- Guides and clamps one upright post of a table's overhead tether frame. Two per table, 6,000 a year.
- Datum: the top face of the table's rim.
- The rim's end tubes, 25 wide and 50 mm high, butt against it from both sides.
- Nothing may project inside the rim's inner face, where a board lies.
- Post: 22 mm square, sliding vertically right through. The crossbar it carries is 908 mm above the datum.
- Bought bushes line both ends: 26 mm square body, 16 mm deep, with a 2 mm thick, 30 mm square flange.
- A hand screw presses on the post from outside through an M10 weld nut with a 12.4 mm collar.
- The clamp must hold 250 N downward, which takes about 850 N of screw force.
- With the table down, the base lies 195 mm below the datum.

The bushes ask for a 26 mm square bore and a 30 mm end face, which 30 x 30 x 2 mm tube gives as it comes. I use S355, sawn square and welded between the rim tubes. The inner face is flush with theirs, so the extra 5 mm stands outside.

Length sets how much the post can lean. The bushes leave 0.2 mm of play. Over 85 mm of tube plus two flanges, that is about 2 mm at the crossbar; a socket only as deep as the rim would allow 3.4 mm. The extra 35 mm hangs below the rim, well above the base.

The 12.5 mm hole for the weld nut is in the outer wall, 25 mm below the top. That is mid-height of the rim, and its edge clears the upper bush by 2.75 mm, so the screw bears on the post itself. The nut's thread is masked from the powder.

The part in CadQuery (millimetres):

```python
"""Post socket, drawn lying along x about its middle: the rim's top face is at x = 42.5, and +z points out from the table."""

import cadquery as cq

FRAME = (25, 50, 1.5, 3)
TUBE_H = FRAME[1]
WELD_NUT_HOLE = 12.5
SOCKET_TUBE, SOCKET_L = (30, 30, 2, 4), 85
SOCKET_AT = (SOCKET_L - TUBE_H) / 2  # its knob, above its middle


def tube(section, length):
    """A length of rectangular tube along x."""
    w, h, wall, r = section
    outer = cq.Workplane("XY").box(length, w, h).edges("|X").fillet(r)
    inner = (
        cq.Workplane("XY")
        .box(length, w - 2 * wall, h - 2 * wall)
        .edges("|X")
        .fillet(r - wall)
    )
    return outer.cut(inner)


section = SOCKET_TUBE
length = SOCKET_L
at = SOCKET_AT
hole = WELD_NUT_HOLE

result = tube(section, length).cut(
    cq.Workplane("XY", origin=(at, 0, section[1] / 2)).circle(hole / 2).extrude(-5)
)
```
